A rack console's keyboard has low rows for function and arrow keys. This is their cap. Sizes are in mm from the key's centre on the top face of the key frame, z up.

- Its field is 19 (x) by 14.25 (y), with other caps around it.
- The frame is a plate 2 thick. A round guide runs down from its top for 7 and narrows from 5.26 to 5.11 diameter.
- Two slots pass through the plate at y = ±5.2, each 4.5 (x) by 1.8 (y).
- A rubber dome below has a ring-shaped crown, 3.6 to 5.4 diameter, at z = -7.3 when free. It needs 0.3 of preload, collapses at about 0.6 N and returns the cap.
- Travel is 2.2, ending on the frame.
- The closed lid's face lies at z = 7.0, with the screen sunk into it, and must clear the cap by at least 1.
- The cap must not lift out in use.
- 500,000 a year.

The cap must slide, stay captive and cost very little, so it is one ABS injection moulding.

The rim measures 16.6 x 11.85, which leaves 2.4 mm to the neighbours. At rest it stands 2.2 above the frame and the top is at 5.4, so the lid's face clears it by 1.6.

One hollow stem reaches 9.8 below the rim, to the preloaded dome. It tapers with the guide, and the play stays near 0.1 mm a side. Its wall is about 1 mm, which sinks the top far less than a solid stem would. At the root it is still 1.14 against the top's 1.2, where 50 to 70% is usual, so a faint ring may show on the top. A core pin of 3.6 diameter at the root, in place of 2.84, would thin the wall there to 0.76. With the same taper it would also thin the tip's wall from 0.9 to 0.52, which still lands on the dome's crown but is harder to fill.

Two legs pass through the slots. Their barbs catch 4.2 below the rim, which is travel plus plate, and overlap the slot's edge by 0.35. The barbs stand outside the rim, so the upper mould half can reach down past the cap and form their catching faces. No slide is needed. The legs narrow by 3 degrees a side, so that the mould halves shut without scraping.

The model, in CadQuery:

```python
"""Small key."""

import math

import cadquery as cq

LEAN = 3  # of the snap legs' sides, along which the halves of the mould shut on each other
STEEL = 1.21
DIMPLE_H = 2.5
SEAT_Z = STEEL + DIMPLE_H
PCB = 1.6
PITCH, KEY_GAP, SMALL = 19, 2.4, 0.75
CAPS = {"Small key": (1, SMALL)}
CAP_Z = 20.2
CAP_H = 3.2
TRAVEL = 2.2
STEM_D, GUIDE_L, LEG_W, BARB = 5, 7, 4.1, 0.55  # greased plungers and snap legs in place of scissors
FRAME_T = 2
SHEET_Z = SEAT_Z + PCB
DOME_H = 5.4
PRELOAD = 0.3


def cap_size(name):
    return [units * PITCH - KEY_GAP for units in CAPS[name]]


def cap_body(name):
    outline = cq.Sketch().rect(*cap_size(name)).vertices().fillet(1.8)
    return (
        cq.Workplane("XY")
        .placeSketch(outline)
        .extrude(CAP_H, taper=15)
        .faces(">Z")
        .edges()
        .fillet(0.5)
    )


def leg_taper():
    """The snap legs narrow toward their tips."""
    top = LEG_W / 2
    bottom = top - GUIDE_L * math.tan(math.radians(LEAN))
    return (
        cq.Workplane("XZ")
        .polyline([(-top, 0), (top, 0), (bottom, -GUIDE_L), (-bottom, -GUIDE_L)])
        .close()
        .extrude(PITCH, both=True)
    )


def make_cap(name):
    """z = 0 is the rim, which lands on the key frame."""
    (w, d), catch = cap_size(name), -TRAVEL - FRAME_T
    edge, tip = d / 2, SHEET_Z + DOME_H - PRELOAD - CAP_Z
    legs = (
        cq.Workplane("YZ")
        .polyline([(edge - 1.1, 0), (edge - 0.95, catch - 1.7), (edge - 0.2, catch - 1.7),
                   (edge + BARB, catch - 0.3), (edge + BARB, catch), (edge + 0.05, catch), (edge, 0)])
        .close()
        .extrude(LEG_W, both=True)
        .intersect(leg_taper())
        .mirror("XZ", union=True)
    )
    hollow = (
        cq.Workplane("XY")
        .placeSketch(cq.Sketch().rect(w - 2.2, d - 2.2).vertices().fillet(0.8))
        .extrude(CAP_H - 1.2, taper=15)
    )
    stem = (
        cq.Workplane("XZ")
        .polyline([(STEM_D / 2 - 0.96, tip), (STEM_D / 2 - 0.06, tip),
                   (STEM_D / 2 + 0.06, CAP_H - 1.2), (STEM_D / 2 - 1.08, CAP_H - 1.2)])
        .close()
        .revolve(360, (0, 0, 0), (0, 1, 0))
    )
    return cap_body(name).cut(hollow).union(legs).union(stem)


result = make_cap("Small key")
```
